The battery of an outdoor robot lies under an opening in its top cover, and a lidar stands above that opening on a metal bridge. A removable lid must keep rain out around both. Datum: centre of the lid's sealing face, z up.

- It lies in a recess 580 × 420 mm with 50 mm corners.
- A foam seal 5 mm wide, 535 × 375 mm outside, lies beneath it.
- The opening's raised rim, 512 × 352 mm, reaches z = 6.
- The bridge under the lidar is 124 mm long, 136 mm wide and reaches z = 87.
- A round lidar seat, 126 mm across, passes through the lid. Its 136 mm flange seals down on z = 90.
- Four M6 screws with 18 mm washers, in 10 mm spacers, stand at x = ±275, y = ±112.7.
- Nothing may rise above a cone that falls 15° outward from z = 136 on the axis.
- Skin temperature −20 to 75 °C; 200 a year.

At 200 a year a lid this size suits vacuum forming: one tool, ABS sheet, then a router for outline and holes. The wall is 3 mm.

The outline of 570 × 410 mm leaves 5 mm all round in the recess. A flat brim presses on the foam, and a 16 mm step clears the raised rim. On it stands a 74 mm mound, so the top reaches z = 90 and the underside of its 3 mm wall just meets the bridge at 87. The mound's flat top, about 154 × 147 mm, takes the lidar's flange. Its flanks fall at 24° lengthwise and 39° across, which keeps them under the view cone and frees them from the tool. Four ribs run outward from the mound.

ABS grows: 275 mm × 0.00008 × 55 K is 1.2 mm at each end screw. The screw holes are therefore 13 mm round 10 mm spacers, which gives 1.5 mm each way. The lidar's hole is 128 mm.

The model, in build123d:

```python
"""Hatch."""

import math
from build123d import *

WALL = 3  # formed ABS shells
TUBE = 25.4
CORNERS = [(1, 1), (-1, 1), (-1, -1), (1, -1)]
TUB_Y = 100
RAIL_Y = TUB_Y + TUBE / 2
HATCH_BOSS_X = 275
HATCH_L = 570
HATCH_W = 410
HATCH_R = 45
BRIM = 20
STEP_H = 16
STEP_SLOPE = 30
MOUND = (490, 335, 74, 66, 51, 20, 8)  # length, width, height, slopes, corner and edge radii
RIB, RIB_AT, RIB_TURN, RIB_FALL = (236, 78, 66, 20, 20, 12, 6), 166, 33, 10
HATCH_HOLE = 13  # the hatch floats under its screws' washers as it grows in the sun
SEAT_PILOT = 126
SEAT_WAY = SEAT_PILOT + 2
DOWN = (Align.CENTER, Align.CENTER, Align.MAX)


def cos(degrees):
    return math.cos(math.radians(degrees))


def tan(degrees):
    return math.tan(math.radians(degrees))


def grid(across, along, centre=(0, 0)):
    return [(centre[0] + sx * across / 2, centre[1] + sy * along / 2) for sx, sy in CORNERS]


def holes(spots, diameter, depth=40, plane=Plane.XY, blind=False):
    """Holes square to a plane: that deep to both sides of it or, if blind, into it."""
    with Locations(*[plane.location * Pos(*spot) for spot in spots]):
        Cylinder(diameter / 2, depth if blind else 2 * depth, align=DOWN if blind else Align.CENTER, mode=Mode.SUBTRACT)


def frustum(length, width, height, slope_x, slope_y, corner, edge, inset=0, below=0):
    """A drafted block with round corners and top edge; inset moves every face in, below carries it on under z = 0."""
    with BuildPart() as body:
        for view, size, slope, mode in ((Plane.XZ, length, slope_x, Mode.ADD), (Plane.YZ, width, slope_y, Mode.INTERSECT)):
            flank = [(size / 2 - z * tan(slope) - inset / cos(slope), z) for z in (-below, height - inset)]
            with BuildSketch(view):
                Polygon(*flank, *[(-x, z) for x, z in flank[::-1]], align=None)
            extrude(amount=length + width, both=True, mode=mode)
        fillet([e for e in body.edges() if e.bounding_box().size.Z > 1], corner - inset)
        if edge:
            fillet(body.edges().group_by(Axis.Z)[-1], edge - inset)
    return body.part


HATCH_SCREWS = grid(2 * HATCH_BOSS_X, 2 * RAIL_Y)


def hatch_body(inset=0):
    """Step, mound and the four ribs that run outward from the mound."""
    less, top = BRIM + inset / cos(STEP_SLOPE), STEP_H - inset
    rib = Pos(RIB_AT, 0, 0) * Rot(0, RIB_FALL, 0) * frustum(*RIB, inset, 10)
    mound = frustum(*MOUND, inset, inset + 1)
    with BuildPart() as body:
        for turn in (RIB_TURN, -RIB_TURN, 180 + RIB_TURN, 180 - RIB_TURN):
            add(Rot(0, 0, turn) * rib)
        split(bisect_by=Plane.XY.offset(top - 2), keep=Keep.TOP)
        add(Pos(0, 0, STEP_H) * mound)
        with BuildSketch():
            RectangleRounded(HATCH_L - 2 * less, HATCH_W - 2 * less, HATCH_R + 5 - less)
        extrude(amount=top, taper=STEP_SLOPE)
    return body.part


with BuildPart() as hatch:
    with BuildSketch():
        RectangleRounded(HATCH_L, HATCH_W, HATCH_R)
    extrude(amount=WALL)
    add(hatch_body())
    add(hatch_body(WALL), mode=Mode.SUBTRACT)
    holes([(0, 0)], SEAT_WAY, 120)
    holes(HATCH_SCREWS, HATCH_HOLE, 5)

result = hatch.part
```
